- Feels a timer's programme segments and works its switch through a leaf spring.
- Datum: the pivot; X right, Y up, Z forward from the case's back.
- Fixed post: 2.6 mm across at Z 5.5, 2.37 at Z 17.4. Room: Z 5.4 to 17.5. Running clearance: 0.2 mm.
- Dial axis at (-22, -7.7), turning clockwise. Pushed-in segments have their outer face at radius 20.3 and feet at Z 21.8; raised feet are at Z 24.8. Gaps between them: 0.2 mm.
- They are felt at 46 degrees above X, through a 6.2 x 5.7 mm window that allows 10 degrees of swing.
- Spring, Z 6.4 to 12.4: blade's right face at X -2.3; 3.3 mm eye centred at (-0.67, -15.5); 5 mm tail above the pivot, leaning 5 degrees left. Held bent by 11 degrees, it gives 2.8 N at the eye.
- The switch, at Y -15.5, needs 1.8 mm; the spring then lands on a fixed stop beside the plunger, and the lever travels on by up to 1.3 mm.
- An override slider also swings it: when up, its flat stands at X -0.1, Y -15.5, Z 12.9 to 15.3.
- 500,000 a year, near live parts.

The segments push the nose along a line 10.5 mm from the pivot, and the switch is 15.5 mm away. The stroke grows 1.48 times, and 10 degrees of swing gives 2.7 mm there. The price is 2.8 x 1.48 = 4.1 N at the nose as the spring lands. The last 1.3 mm bends the spring 4.8 degrees more, so the force climbs to 2.8 x 15.8 / 11 = 4.0 N at the eye and 5.9 N at the nose.

A 40 degree ramp lets the slow dial lift the nose, and a sheer end lets it drop at once. The crest is 0.35 mm wide at its root and, after draft, 0.25 mm at the tip, where the segments meet it, so it bridges the 0.2 mm gaps. The nose ends at Z 24.4, 0.4 mm below raised feet.

The spring is held without fasteners: its tail behind a post, its kink on the 4.6 mm sleeve, its eye round a 1.8 mm peg. The peg can cross the eye by about 1.4 mm after the spring has landed. A 3.5 mm boss in front of the peg meets the slider.

Flame-retardant, glass-filled PBT keeps the 2.4 mm arm stiff. The mould parts at the arm's face, with the nose in one half and sleeve and peg in the other.

The model, in FreeCAD:

```python
"""Lever at rest, about its pivot. Z = 0 is the lever's back, which stands at Z 5.5 from the case's back."""

from math import acos, atan2, cos, hypot, radians, sin, tan
import FreeCAD as App
import Part
from FreeCAD import Vector

DRAFT = 0.6
PLAY = 0.1
RUN = 0.2  # whole clearance where one moulding of the dial or the switch drive runs on another
DIAL = (0, 85.3)
POINTER = 46
WELL_FLOOR = 19
WELL_WALL = 1.5
WELL_BACK = WELL_FLOOR - WELL_WALL
CAM = 20.3
SEGMENT_FOOT = 5.8
PIVOT, PIVOT_POST, PIVOT_TOP, LEVER_BACK, LEVER_SWING = (22, 93), 2.3, 20.5, 5.5, 10
LEVER_TOP, LEVER_WALL, LEVER_ARM, LEVER_SLEEVE, PAD, PAD_BOSS, PAD_BACK = WELL_BACK - PLAY, 1.8, 2.4, 4.6, 15.5, 3.5, 12.5
LEAF_WIDTH = 6
EYE_PEG = 1.8
LEAF_BACK = PAD_BACK - PLAY - LEAF_WIDTH
TAIL_POST, TAIL_WEB = ((-3.7, 4.5), (1.5, 3)), [(0, 1), (-3.3, 4.3), (-4.4, 4.3), (-4.4, 2.4), (-1.5, -0.5)]
NOSE = [(CAM - 0.07, -0.5), (23.9, -0.5), (23.9, 3.45), (23.3, 3.45), (CAM - 0.07, -0.15)]  # at its root, lifted: a 40 degree ramp on, a sheer drop off
NOSE_TOP = WELL_FLOOR + SEGMENT_FOOT - 0.4


def drafted(d, depth):
    """The size of a post that is d across at its tip, so far below the tip."""
    return d + 2 * depth * tan(radians(DRAFT))


def post(place, d, root, tip):
    """A drafted boss, peg or cored hole from Z = root to tip, d across at the tip."""
    height = abs(tip - root)
    return Part.makeCone(
        drafted(d, height) / 2, d / 2, height, Vector(*place, root), Vector(0, 0, tip - root)
    )


def rib(place, size, root, tip):
    """A drafted rib or pad from Z = root to tip, of that size at the tip."""
    x, y = place
    dx, dy = [drafted(side, abs(tip - root)) / 2 for side in size]
    plan = [(x - dx, y - dy), (x + dx, y - dy), (x + dx, y + dy), (x - dx, y + dy)]
    return raise_from(plan, root, tip)


def raise_from(plan, root, tip):
    """Extrudes a plan from Z = root to tip, with draft."""
    # the plan is convex and runs counterclockwise
    inset = abs(tip - root) * tan(radians(DRAFT))
    foot = [Vector(x, y, root) for x, y in plan]
    head = []
    for i, corner in enumerate(foot):
        along = (corner - foot[i - 1]).normalize()
        onward = (foot[(i + 1) % len(foot)] - corner).normalize()
        shift = (onward - along) * (inset / along.cross(onward).z)
        head.append(corner + shift + Vector(0, 0, tip - root))
    outlines = [foot + foot[:1], head + head[:1]]
    for i in range(len(foot)):
        outlines.append([foot[i - 1], foot[i], head[i], head[i - 1], foot[i - 1]])
    faces = [Part.Face(Part.makePolygon(outline)) for outline in outlines]
    return Part.makeSolid(Part.makeShell(faces))


def tangent_point(corner, r, side):
    """Where the line from a corner touches a circle of radius r about the pivot."""
    x, y = corner
    angle = atan2(y, x) + side * acos(r / hypot(x, y))
    return r * cos(angle), r * sin(angle)


top, back = LEVER_TOP - LEVER_BACK, PAD_BACK - LEVER_BACK
z_axis = Vector(0, 0, 1)
to_nose = App.Placement(Vector(0, 0, 0), App.Rotation(z_axis, LEVER_SWING)).multiply(
    App.Placement(Vector(DIAL[0] - PIVOT[0], DIAL[1] - PIVOT[1], 0), App.Rotation(z_axis, POINTER))
)
nose = [(p.x, p.y) for p in [to_nose.multVec(Vector(x, y, 0)) for x, y in NOSE]]

# the arm wraps the pivot and the outer corners of the nose
wrap = PIVOT_POST / 2 + 0.8
outline = [tangent_point(nose[1], wrap, -1)] + nose[1:] + [tangent_point(nose[4], wrap, 1)]
corners = [Vector(x, y, top) for x, y in outline]
# its round end lies within the sleeve
arm = Part.Face(Part.makePolygon(corners + corners[:1])).extrude(Vector(0, 0, -LEVER_ARM))

lever = post((0, 0), LEVER_SLEEVE, top, 0).multiFuse([
    post((0, -PAD), PAD_BOSS, top, back),
    rib((-LEVER_WALL / 2, -PAD / 2), (LEVER_WALL, PAD), top, back),
    post((0, -PAD), EYE_PEG, back, LEAF_BACK - LEVER_BACK),  # peg and post that hold the spring bent
    rib(*TAIL_POST, top, LEAF_BACK - LEVER_BACK),
    raise_from(TAIL_WEB, top, back),
    arm,
    raise_from(nose, top, NOSE_TOP - LEVER_BACK),
])
lever = lever.cut(post((0, 0), drafted(PIVOT_POST, PIVOT_TOP - LEVER_TOP) + RUN, 0, top))

result = lever.removeSplitter()
Part.show(result)
```
